A 25 mm square tube telescopes inside a 30 × 30 × 2 mm steel tube with 4 mm corners, and a hand knob with an M8 stud locks it by pressing diagonally on its corner. This part sits on the outer tube's corner and gives the stud its thread, against some 2 kN of thrust. Measured from the tubes' common axis, the knob's hub comes down to 46 mm when tight, and the outer tube has a 9 mm hole in that corner. It lives outdoors on a lifter's handle; 300 a year.

The tube's 2 mm wall can't hold an M8 thread, and a standard weld nut has no flat to sit on at a corner. I give the part a right-angled notch that straddles the corner and rests on both faces. It then finds its own angle, and the thread points at the tube's axis.

The top ends 32 mm from the axis, which leaves 14 mm to the knob's hub, so the stud always seats first. Between top and notch there are about 11.5 mm of thread, nearly one and a half diameters. The body is 22 mm wide and 15 mm thick, with at least 3.5 mm of steel around the thread.

The profile is laser cut from 15 mm S355 plate, notch included. One hole is then drilled and tapped through its edge. It is plated after welding.

CAD program (build123d, mm):

```python
"""Knob nut."""

from math import radians, sqrt, tan
from build123d import *

Y = Vector(0, 1, 0)
M8 = (8, 1.25, 6.8)
REAM_SHORT = 0.6  # a reamer stops so far above the drill's cone
BOX_TUBE = 30
KNOB_NUT_T = 15
KNOB_NUT_TOP = 32


def rounded(corners):
    """A polygon; a third number rounds that corner."""
    with BuildSketch() as sketch:
        Polygon(*[c[:2] for c in corners], align=None)
        for x, y, r in (c for c in corners if len(c) == 3):
            fillet(sketch.vertices().sort_by_distance((x, y, 0))[0], r)
    return sketch.sketch


def mirrored(half):
    return [(-c[0], *c[1:]) for c in reversed(half)]


def section(points):
    """Half a section (radius, z), to revolve about Z."""
    return Plane.XZ * rounded(points)


def hole(at, along, d, depth, **more):
    return dict(at=tuple(at), along=tuple(along), d=d, depth=depth, **more)


def tapped(at, along, thread, length, depth, **more):
    return hole(at, along, thread[2], depth, tap=thread[0], pitch=thread[1], tap_depth=length, **more)


def drill(holes):
    """Cuts drilled, reamed, tapped and countersunk holes; a depth is that of the full diameter, and the drill's point lies beyond."""
    for h in holes:
        r, depth = h["d"] / 2, h["depth"]
        mouth = [(r, 0)]
        if "ream" in h:
            mouth = [(h["ream"] / 2, 0), (h["ream"] / 2, depth - REAM_SHORT), (r, depth - REAM_SHORT)]
        if "tap" in h:
            mouth = [(h["tap"] / 2, 0), (h["tap"] / 2, h["tap_depth"]), (r, h["tap_depth"])]
        if "countersink" in h:
            mouth = [(h["countersink"] / 2, 0), (mouth[0][0], h["countersink"] / 2 - mouth[0][0]), *mouth[1:]]
        place = Plane(h["at"], z_dir=h["along"]).location
        revolve(place * section([(0, 0), *mouth, (r, depth), (0, depth + r / tan(radians(59)))]), Axis(h["at"], h["along"]), mode=Mode.SUBTRACT)


KNOB_NUT_HOLES = [tapped((0, KNOB_NUT_TOP, KNOB_NUT_T / 2), -Y, M8, 19, 22)]
holes = KNOB_NUT_HOLES

apex = BOX_TUBE / sqrt(2)
half = [(8, apex - 8), (11, apex - 5), (11, KNOB_NUT_TOP, 3)]
with BuildPart() as nut:
    extrude(rounded([(0, apex, 2), *half, *mirrored(half)]), KNOB_NUT_T)
    drill(holes)

result = nut.part
```
